This hollow spindle joins an encoder's disc to the tail of a motor shaft. A fitter must be able to put it on and take it off with a hex key, with no pull on the motor's bearings.

z = 0 is the encoder's mounting plane, positive to the rear. The motor's tail is a 1:10 cone, 9.01 across at z = -8.5, ending at z = 4.5 with an M4 thread inside. Two bearings with 12 mm bores sit from z = -6 to -1 and 0.5 to 5.5; a 14 N washer spreads their outer rings, so the inner rings must be held at both outer ends. The glass disc has a 12.2 bore, seats at z = 8.5 and must run true; its tracks are centred within 0.005 under a microscope while the spindle turns in its bearings, and it is then glued. A circuit board at z = 16 has a 9 mm hole for access. Speed reaches 3,000 rpm. One per motor, 12,000 a year.

The cone and the journal decide how true the spindle runs, and the disc's shoulder how little the disc wobbles, so the bore's taper and the outside are turned in one chucking, in 303 stainless. The disc's seat is turned after parting off, with the journal held in a collet, so that the seat is square to the bearings' axis.

The taper matches the motor's cone, which is 0.01 larger; that is 0.1 mm of axial draw, well within an M4 screw's reach. The taper ends at z = 6, 1.5 mm beyond the motor's tail, so the cone seats first.

Above it is a 4.5 mm thick end with an M5 thread. The M4 screw passes through it and pulls the spindle home. A square-ended M5 screw in the same hole pushes against the rim of the motor's tail and frees it, with the force closed between the two shafts.

The journal is 11.97, for bonded rings. A 14.4 shoulder stops the rear bearing and an 11.4 groove takes a snap ring in front. A 20 mm flange carries the disc. The 12 mm boss behind it does not centre the disc: it leaves 0.1 mm of play all round, in which the tracks are centred before the glue is cured.

The part in build123d (millimetres):

```python
"""Encoder shaft."""

from functools import cache
from build123d import *

FRAME_FRONT, FRAME_LENGTH = -12, 88
FRAME_REAR = FRAME_FRONT - FRAME_LENGTH
RIM_REAR = FRAME_REAR - 4.5
DECK = RIM_REAR - 11
ENCODER_BEARING = (12, 21, 5, 14.9)
ENCODER_WAVE = (17.4, 20.6, 0.2, 3, 1.5)
BEARING_GRIP = 0.01
SNAP_RING = (11.4, 1.0, 14)
TAPER_D = 9
TAPER = 1 / 10
TAPER_MOUTH = -8.5
PLATE_REAR = 5.5
PAIR_PITCH = ENCODER_BEARING[2] + ENCODER_WAVE[4]
PAIR_FRONT = PLATE_REAR - ENCODER_BEARING[2] - PAIR_PITCH
DISC_SEAT = 8.5
DISC_FLANGE_D = 20
QUILL_END, QUILL_FLOOR = 10.5, 6


def half_section(points):
    """A face through (radius, z) points, to be revolved about z."""
    with BuildSketch(Plane.XZ) as sketch:
        with BuildLine():
            Polyline(*points, close=True)
        make_face()
    return sketch.sketch


def taper_radius(z, grip=BEARING_GRIP):
    return (TAPER_D + grip - TAPER * (DECK - TAPER_MOUTH - z)) / 2


QUILL_R = ENCODER_BEARING[0] / 2 - 0.015  # bonded inner rings
QUILL_CLIP = (PAIR_FRONT - SNAP_RING[1], PAIR_FRONT + 0.1)  # the preload holds the snap ring on its outer flank
QUILL_FRONT_LINE = [(QUILL_R - 0.3, TAPER_MOUTH), (QUILL_R, TAPER_MOUTH + 0.3), (QUILL_R, PLATE_REAR), (7.2, PLATE_REAR), (7.2, DISC_SEAT - 1.5), (DISC_FLANGE_D / 2, DISC_SEAT - 1.5), (DISC_FLANGE_D / 2, DISC_SEAT)]
QUILL_REAR_LINE = [(ENCODER_BEARING[0] / 2 - 0.3, QUILL_END), (ENCODER_BEARING[0] / 2, QUILL_END - 0.3), (ENCODER_BEARING[0] / 2, DISC_SEAT), (DISC_FLANGE_D / 2, DISC_SEAT)]
QUILL_BORE_LINE = [(TAPER_D / 2 + 0.3, TAPER_MOUTH), (taper_radius(DECK - TAPER_MOUTH - 0.3, 0), TAPER_MOUTH + 0.3), (taper_radius(DECK - QUILL_FLOOR, 0), QUILL_FLOOR)]


@cache
def make_encoder_shaft():
    """Hollow. An M4 screw passes through its M5 thread and draws it onto the motor shaft's cone; an M5 screw jacks it off."""
    with BuildPart() as quill:
        revolve(half_section([*QUILL_FRONT_LINE, *QUILL_REAR_LINE[-2::-1], (5 / 2, QUILL_END), (5 / 2, QUILL_FLOOR), *QUILL_BORE_LINE[::-1]]), Axis.Z)
        floor = SNAP_RING[0] / 2
        revolve(half_section([(floor, QUILL_CLIP[0]), (floor + 1, QUILL_CLIP[0]), (floor + 1, QUILL_CLIP[1]), (floor, QUILL_CLIP[1])]), Axis.Z, mode=Mode.SUBTRACT)
    return quill.part


result = make_encoder_shaft()
```
